The top bearing of a vertical ball screw needs a seat that juts out from an upright base plate. Origin: the screw's axis, at the level of your part's top; x right, y rearward.

The base plate's top edge is 18 mm below, from x −82.5 to 30.5 and y 18 to 30, with M5 threads at x −58, −32 and 18, y 24. The bearing pair is 22 mm across and 14 mm high, on a 0.3 mm shim ring of 16 by 22 mm; it must end up 0.04 mm proud of your top. The 12 mm screw hangs down through it.

A motor plate lies on top, with M4 screws at x ±20, y −9 and 12, reaching 6 mm down. The slide passes at y −18. Its buffers, 10 mm across, strike from below at x 24.5, y ±8. Peak thrust, up or down, is 537 N. 150 a year.

The bearing seat must be round, square and exact in depth, so this is milled from 6061-T6 plate with a bored seat, then anodised.

The seat is 14.26 mm deep: 14 for the bearings, plus 0.3 for the shim, less the 0.04 they stand proud. The shim absorbs tolerances in bearing and bore. Below it a 17 mm hole passes the screw and leaves a ledge 2.5 mm wide and 3.7 mm thick.

Upward thrust is the worst case, because it tips the block about the base's rear edge, 30 mm from the screw but only 6 mm from the M5 screws: 537 × 30 / 6 = 2,685 N in all. The screws aren't centred on the thrust, so the one at x 18 takes about 1,800 N of it. A tightened M5 screw holds that. Their heads are sunk, so the motor plate lies flat.

The front ends at y −16, which leaves 5 mm of wall before the seat and 2 mm to the slide. The right end, at x 29.5, just covers the buffers.

The part in CadQuery (millimetres):

```python
"""Z head block.

The origin is level with the top, 26 mm left of the screw's axis: x here is the brief's x plus 26; y and z are the same.
"""

import cadquery as cq

PITCH = {3: 0.5, 4: 0.7, 5: 0.8, 6: 1, 8: 1.25, 20: 2.5}
CLEARANCE = {3: 3.4, 4: 4.5, 5: 5.5, 6: 6.6, 8: 9}
COUNTERBORE = {3: 6.5, 4: 8, 5: 9.5, 6: 11}
LEAD_IN = 0.5
THIN = 1

Z_BEARING = (8, 22, 14)  # bore, outside, width of the pair
Z_BEARING_SHIM, Z_BEARING_NIP = (16, 22, 0.3), 0.04  # DIN 988; on it the Z pair stands so far out of its seat, and the motor plate clamps it
HOOD_W = 115
SLIDE_Y = (334, 344)
Z_BASE_W = HOOD_W - 2 * THIN
Z_BASE_Y = (380, 392)
Z_SCREW_X = 26
Z_SCREW_Y = 362
Z_HEAD_T = 18
Z_PLATE_T = 4
Z_SEAT_DEEP = Z_BEARING[2] + Z_BEARING_SHIM[2] - Z_BEARING_NIP


def span(width, middle=0):
    return middle - width / 2, middle + width / 2


def grid(xs, ys):
    return [(x, y) for x in xs for y in ys]


Z_HEAD_SCREWS = grid((-32, -6, 44), [sum(Z_BASE_Y) / 2 - Z_SCREW_Y])  # M5, heads sunk 7
Z_PLATE_SCREWS = grid(span(40, Z_SCREW_X), (-9, 12))  # M4 x 10, heads on the motor plate


def blind_tapped_hole(d, length):
    """Tapped two pitches past the screw's tip, and drilled two further."""
    pitch = PITCH[d]
    drill = d - pitch
    tapped, drilled = -length - 2 * pitch, -length - 4 * pitch
    return (
        cq.Workplane("XZ")
        .polyline([
            (0, 0),
            (d / 2, 0),
            (d / 2, tapped),
            (drill / 2, tapped),
            (drill / 2, drilled),
            (0, drilled - 0.3 * drill),  # the 118 degree cone under a blind hole
        ])
        .close()
        .revolve(360, (0, 0), (0, 1))
        .val()
    )


outside = Z_BEARING[1]
front, back = SLIDE_Y[1] + 2 - Z_SCREW_Y, Z_BASE_Y[1] - Z_SCREW_Y
plate_hole = blind_tapped_hole(4, 10 - Z_PLATE_T)

head = (
    cq.Workplane("XY", origin=(0, front, -Z_HEAD_T))
    .box(Z_BASE_W - 2, back - front, Z_HEAD_T, centered=(True, False, False))
    # A bored seat along z, with a lead-in at its mouth.
    .faces(">Z").workplane(origin=(0, 0, 0))
    .pushPoints([(Z_SCREW_X, 0)])
    .cboreHole(outside - 5, outside, Z_SEAT_DEEP)
    .faces(">Z").edges("%CIRCLE").chamfer(LEAD_IN)
    .faces(">Z").workplane(origin=(0, 0, 0))
    .pushPoints(Z_HEAD_SCREWS)
    .cboreHole(CLEARANCE[5], COUNTERBORE[5], 7)
)

for x, y in Z_PLATE_SCREWS:
    head = head.cut(cq.Workplane(obj=plate_hole).translate((x, y, 0)))

result = head
```
